- Joins a centrifuge rotor to its motor shaft and locks the lid's knob in a quarter turn clockwise, with a click.
- Heights from the rotor's foot. Shaft: taper 24 mm at height 2, 16° included, 30 long; M10 stud to 66.
- Rotor body: bore 31 mm from 33 to 48, then 37.5 mm up to the floor at 52.5. A red ring, bore 33.2, 2 thick, lies flush there.
- Below the body: M30 x 1.5 nut, then a ring on the same thread down to the foot. Clamp 18 kN.
- Captive tie-down nut: flange 18.6 x 3, on a washer 18 x 1.6 at 52.5; rises 7.5 to a snap ring for a 19 mm bore.
- Knob: 30 mm bore; three 3.5 mm pins at 120°, tips at radius 12.8, locked at 73.5. The lid's seal pushes them up. O-ring at 82.4 in a 27.25 mm gland, cord 1.5.
- Up to 650 N per pin.
- 1,000 yearly.

Pins slide here and a taper seats here for years, so the hub is 420 stainless, turned, grooved, hardened, then ground on core, column, seat and taper.

Three spirals of 18 mm lead, falling 4.5 mm in 90°, draw the knob down. They are 4.15 mm wide for the 3.5 mm pins, and their 25 mm root clears the tips by 0.3. Each ends in a pocket behind a 0.35 mm hump, where the seal's push makes the click. The steel over a pocket is 1.25 mm thick: with 8 mm of it working, 650 N bends it to about 470 MPa, which the steel bears only when hardened.

The column is 29.95 mm, a close pilot, and narrows to 29.5 over the ribs so that a tilted lid slips on. The 24.7 mm core squeezes the O-ring by 15%. The 37.3 mm flange takes the clamp, and above the taper a funnel, at 30° to the axis, steers the stud.

The part in FreeCAD (millimetres):

```python
"""Hub."""

import math

import FreeCAD as App
import Part
from FreeCAD import Vector

EDGE, PLAY, FIT = 0.5, 0.2, 0.05  # broken edges; loose play and the play of a pilot, on the diameter
FLOOR_Z = 52.5
HOLLOW_Z = 33
HUB_D, HUB_TOP, CORE_D, SHOULDER_Z, RECESS_D, RECESS_DEPTH, POCKET_D = 30, 84, 24.7, 80, 22, 2.5, 19
RIB_D, PILOT_Z = 29.5, 72  # the column tapers a little over the ribs, so that a tilted lid slips on
POCKET_Z = 52.5  # floor under the rotor nut
SEAT_D, PRESS = 31, 0.025  # ground seat: it only centres the body, whose bore it stretches with 45 MPa
FLANGE_D, FLANGE_H = 37.3, 2.5  # sunk under the red ring
STUB_D = 30
STUB_Z = 2
RUN_OUT_D = 27.7
RUN_OUT_W = 3
TAPER_D, TAPER_ANGLE, TAPER_L, FUNNEL_ANGLE, PASSAGE_D = 24, 8, 30, 30, 11  # socket for the motor shaft; a funnel steers its stud
PINS = 3
LOCK_AT = -86
LEAD = 18
GROOVE_W = 4.15
ROOT_D = 25
DETENT_D, DETENT_RISE, EXIT_ANGLE, EXIT_L = 4, 0.6, 20, 1.2  # the exit flank leads over a hump of 0.35
TRIM_D, TRIM_FROM, TRIM_TO, TRIM_Z = 16, 87, 106, 77.5  # tapered start of each rib
NOSE_AT, NOSE_ANGLE, NOSE_D, NOSE_L = 80, 35, 3, 3.5  # its underside slopes up to the tip, to catch a pin that comes in high
PIN_D = 3.5
NUT_D = 15
NUT_FLANGE_H = 3
NUT_LIFT = 7.5
WASHER_H = 1.6
CLIP_D = 20
CLIP_H = 1.2
CLIP_GROOVE_W = 1.3
RED_BORE = 33.2
RED_H = 2
LOCKED_Z = 62
PIN_Z = 11.5  # the lid's boss covers the pins' heads and keeps them in
NUT_Z = POCKET_Z + WASHER_H
RETAINER_Z = NUT_Z + NUT_FLANGE_H + NUT_LIFT
RED_Z = FLOOR_Z - RED_H
FLANGE_Z = RED_Z - FLANGE_H
SEAT_Z = HOLLOW_Z + 1
COLUMN_R, SEAT_R, TRIM_R = (HUB_D - FIT) / 2, (SEAT_D + PRESS) / 2, (ROOT_D + TRIM_D + FIT) / 2
TAPER_TOP_R, TAPER_Z = TAPER_D / 2 - TAPER_L * math.tan(math.radians(TAPER_ANGLE)), STUB_Z + TAPER_L
DETENT_TOP = LOCKED_Z + PIN_Z + PIN_D / 2  # the seal holds each pin up against it
GROOVE_Z = DETENT_TOP - DETENT_RISE - GROOVE_W  # lower flank at the groove's end

ORIGIN, X_AXIS, Z_AXIS = Vector(0, 0, 0), Vector(1, 0, 0), Vector(0, 0, 1)


def line(a, b):
    return Part.LineSegment(a, b).toShape()


def arc(a, b, c):
    return Part.Arc(a, b, c).toShape()


def polar(radius, angle, z=0):
    return Vector(radius * math.cos(math.radians(angle)), radius * math.sin(math.radians(angle)), z)


def turned(corners):
    """A half section revolved about Z; each corner is (r, z), or (r, z, radius) if it is rounded."""
    points = [Vector(c[0], 0, c[1]) for c in corners]
    count = len(points)
    bends = []  # the points of each corner: one if it is sharp, three on the arc if it is rounded
    for i, corner in enumerate(corners):
        p = points[i]
        if len(corner) == 3:
            radius = corner[2]
            a = (points[i - 1] - p).normalize()
            b = (points[(i + 1) % count] - p).normalize()
            half = a.getAngle(b) / 2
            reach = radius / math.tan(half)
            middle = (a + b).normalize() * (radius / math.sin(half) - radius)
            bends.append((p + a * reach, p + middle, p + b * reach))
        else:
            bends.append((p,))
    edges = []
    for i, bend in enumerate(bends):
        if len(bend) == 3:
            edges.append(arc(*bend))
        edges.append(line(bend[-1], bends[(i + 1) % count][0]))
    return Part.Face(Part.Wire(edges)).revolve(ORIGIN, Z_AXIS, 360)


def ring(outer, bore, height, z=0):
    base = Vector(0, 0, z)
    return Part.makeCylinder(outer / 2, height, base).cut(Part.makeCylinder(bore / 2, height, base))


HUB_CORE = [(CORE_D / 2 - 0.3, HUB_TOP), (CORE_D / 2, HUB_TOP - 0.7), (CORE_D / 2, SHOULDER_Z)]
HUB_COLUMN = [(RIB_D / 2 - EDGE, SHOULDER_Z), (RIB_D / 2, SHOULDER_Z - 1), (COLUMN_R, PILOT_Z), (COLUMN_R, FLOOR_Z, 0.4)]
HUB_FLANGE = [(RED_BORE / 2, FLOOR_Z, 0.2), (RED_BORE / 2, RED_Z, 0.4), (FLANGE_D / 2, RED_Z, 0.2), (FLANGE_D / 2, FLANGE_Z, EDGE)]
HUB_LOWER = [(SEAT_R, FLANGE_Z, 0.4), (SEAT_R, SEAT_Z + 1.5), (STUB_D / 2, SEAT_Z), (STUB_D / 2, STUB_Z + 1), (STUB_D / 2 - 1, STUB_Z)]
HUB_TAPER = [(TAPER_D / 2, STUB_Z, 1), (TAPER_TOP_R, TAPER_Z),
             (PASSAGE_D / 2, TAPER_Z + (TAPER_TOP_R - PASSAGE_D / 2) / math.tan(math.radians(FUNNEL_ANGLE)))]
HUB_POCKET = [(RECESS_D / 2, HUB_TOP, 0.2), (RECESS_D / 2, HUB_TOP - RECESS_DEPTH), (POCKET_D / 2, HUB_TOP - RECESS_DEPTH, 0.2),
              (POCKET_D / 2, POCKET_Z), (PASSAGE_D / 2, POCKET_Z)]


def spiral():
    """One groove of the quick lock, from its end on +X up through the shoulder."""
    path = Part.makeHelix(LEAD, SHOULDER_Z + 1 - GROOVE_Z, HUB_D / 2)
    path.translate(Vector(0, 0, GROOVE_Z))
    r = CORE_D / 2
    section = Part.makePolygon([
        Vector(r, 0, GROOVE_Z),
        Vector(r + 4, 0, GROOVE_Z),
        Vector(r + 4, 0, GROOVE_Z + GROOVE_W),
        Vector(r, 0, GROOVE_Z + GROOVE_W),
        Vector(r, 0, GROOVE_Z),
    ])
    groove = Part.Wire(path).makePipeShell([section], True, True)
    return groove.cut(Part.makeCylinder(ROOT_D / 2, HUB_TOP + GROOVE_W))


def detent():
    """Where its exit flank meets the groove's upper flank stands the hump."""
    x, r = ROOT_D / 2, DETENT_D / 2
    low, high = GROOVE_Z + r, DETENT_TOP - r
    sin, cos = math.sin(math.radians(EXIT_ANGLE)), math.cos(math.radians(EXIT_ANGLE))
    flank = Vector(x, r * sin, high + r * cos)
    flank_end = flank + Vector(0, EXIT_L * cos, -EXIT_L * sin)
    section = Part.Wire([
        arc(Vector(x, -r, high), Vector(x, 0, DETENT_TOP), flank),
        line(flank, flank_end),
        line(flank_end, Vector(x, r, high)),
        line(Vector(x, r, high), Vector(x, r, low)),
        arc(Vector(x, r, low), Vector(x, 0, GROOVE_Z), Vector(x, -r, low)),
        line(Vector(x, -r, low), Vector(x, -r, high)),
    ])
    return Part.Face(section).extrude(Vector(DETENT_D, 0, 0))


def nose():
    """The slot under a rib's tip."""
    x, r = ROOT_D / 2 + FIT, NOSE_D / 2
    y0, y1 = EDGE - NOSE_L, EDGE
    section = Part.Wire([
        line(Vector(x, y0, -NOSE_D), Vector(x, y1, -NOSE_D)),
        arc(Vector(x, y1, -NOSE_D), Vector(x, y1 + r, -r), Vector(x, y1, 0)),
        line(Vector(x, y1, 0), Vector(x, y0, 0)),
        arc(Vector(x, y0, 0), Vector(x, y0 - r, -r), Vector(x, y0, -NOSE_D)),
    ])
    slot = Part.Face(section).extrude(Vector(DETENT_D, 0, 0))
    slot.rotate(ORIGIN, X_AXIS, NOSE_ANGLE)
    slot.translate(Vector(0, 0, SHOULDER_Z - PLAY))
    slot.rotate(ORIGIN, Z_AXIS, NOSE_AT)
    return slot


def trim():
    """Here the pin lifts out."""
    r = TRIM_D / 2
    inner, outer, middle = TRIM_R - r, TRIM_R + r, (TRIM_FROM + TRIM_TO) / 2
    section = Part.Wire([
        arc(polar(outer, TRIM_FROM, TRIM_Z), polar(outer, middle, TRIM_Z), polar(outer, TRIM_TO, TRIM_Z)),
        arc(polar(outer, TRIM_TO, TRIM_Z), polar(TRIM_R, TRIM_TO, TRIM_Z) + polar(r, TRIM_TO + 90), polar(inner, TRIM_TO, TRIM_Z)),
        arc(polar(inner, TRIM_TO, TRIM_Z), polar(inner, middle, TRIM_Z), polar(inner, TRIM_FROM, TRIM_Z)),
        arc(polar(inner, TRIM_FROM, TRIM_Z), polar(TRIM_R, TRIM_FROM, TRIM_Z) + polar(r, TRIM_FROM - 90), polar(outer, TRIM_FROM, TRIM_Z)),
    ])
    return Part.Face(section).extrude(Vector(0, 0, HUB_TOP - TRIM_Z))


cuts = detent().fuse([nose(), trim()]).removeSplitter()
groove = spiral()
hub = turned(HUB_CORE + HUB_COLUMN + HUB_FLANGE + HUB_LOWER + HUB_TAPER + HUB_POCKET[::-1])
hub = hub.cut(ring(FLANGE_D, RUN_OUT_D, RUN_OUT_W, SEAT_Z - RUN_OUT_W))
hub = hub.cut(ring(CLIP_D, NUT_D, CLIP_GROOVE_W, RETAINER_Z + CLIP_H - CLIP_GROOVE_W))
angles = [LOCK_AT + i * 360 / PINS for i in range(PINS)]
hub = hub.cut([groove.rotated(ORIGIN, Z_AXIS, angle) for angle in angles])
hub = hub.cut([cuts.rotated(ORIGIN, Z_AXIS, angle) for angle in angles])

result = hub.removeSplitter()
Part.show(result)
```
